Background: this part insulates a motor's winding from the iron of one stator slot. The motor runs at 135 V, and its coils may reach about 147 °C.

Requirements, in mm from the motor's axis, with y along the slot's middle:

- The slot is 50 long and symmetrical. Its corners are (±1.6, 40.57) at the mouth, (±4.94, 39.67), (±8.28, 52.15) and (±2.97, 53.58), with R0.5 at the two outer pairs of the walls.
- The mouth must stay open for a winding needle.
- Wire of 1.34 diameter is wound straight onto this part, which must pass heat to the iron.
- At the slot's ends the wire needs at least 2 of surface path to the iron.
- A moulded body on each tooth's end continues the slot's walls for 2.85 beyond the stack; this part may lap it.
- 120,000 a year.

Aramid paper stands the 147 °C and folds without cracking. At 0.25 it takes little room from the copper and keeps the path for heat short. Each liner is cut on a steel-rule die and folded hot over a form.

It follows the slot's walls and floor, then turns in under both tooth tips. These lips are 3.3 long and stop about 0.15 short of the mouth, so the needle passes freely.

The folds are R0.65 outside, more than the slot's R0.5, so the paper lies flat on the walls and doesn't ride on the corners.

The length is 55. That leaves a cuff of 2.5 at each end: more than the 2 asked for, and still within the 2.85 where the end mouldings have straight sides to lap.

The part in CadQuery (millimetres):

```python
"""Slot liner. Aramid paper, for insulation class F."""

from math import cos, radians, sin, tan
import cadquery as cq

SHEET = 0.5
SHEETS = 100
STACK = SHEET * SHEETS
TEETH = 12
TOOTH_W = 11
TOOTH_TIP = 39.6
FLOOR_W = 22
LINER, LINER_R, LINER_LIP, CUFF = 0.25, 0.4, 3.3, 2.5  # the liners stand out of each end of the stack by the cuff
LINER_L = STACK + 2 * CUFF
WIRE_PITCH = 1.38
LANES = 9
SLOT_FLOOR = TOOTH_TIP + 2 * LINER + LANES * WIRE_PITCH


def swung(point, angle):
    """A point turned about the axis."""
    c, s = cos(radians(angle)), sin(radians(angle))
    return (point[0] * c - point[1] * s, point[0] * s + point[1] * c)


def mirrored(side):
    """Corners of a shape that is alike on both sides of the y axis."""
    return [*side, *[(-x, y) for x, y in side[::-1]]]


HALF_PITCH = 180 / TEETH


def slot_side(inset=0):
    """One side of the slot that lies on +y: under the tooth's tip, at its root, and where the floor cuts across to the next tooth."""
    flank, floor = TOOTH_W / 2 + inset, SLOT_FLOOR - inset
    corners = [(flank, TOOTH_TIP + inset), (flank, floor), (FLOOR_W / 2 - inset * tan(radians(HALF_PITCH / 2)), floor)]
    return [swung(corner, HALF_PITCH) for corner in corners]


def liner_line(inset):
    """The folds of a slot liner, at that depth in the paper, from lip to lip."""
    lip = swung((TOOTH_W / 2 + LINER_LIP, TOOTH_TIP + inset), HALF_PITCH)
    return mirrored([lip, *slot_side(inset)])


def at_corners(edge, corners):
    """Whether an upright edge of the liner stands on one of the corners."""
    return any((edge.Center() - cq.Vector(x, y, LINER_L / 2)).Length < 0.01 for x, y in corners)


liner = cq.Workplane("XY").polyline([*liner_line(0), *liner_line(LINER)[::-1]]).close().extrude(LINER_L)

# every fold is round, the lips' ends are sharp
for inset in (0, LINER):
    folds = liner_line(inset)[1:-1]
    liner = liner.edges("|Z").filter(lambda e: at_corners(e, folds)).fillet(LINER_R + LINER - inset)

result = liner
```
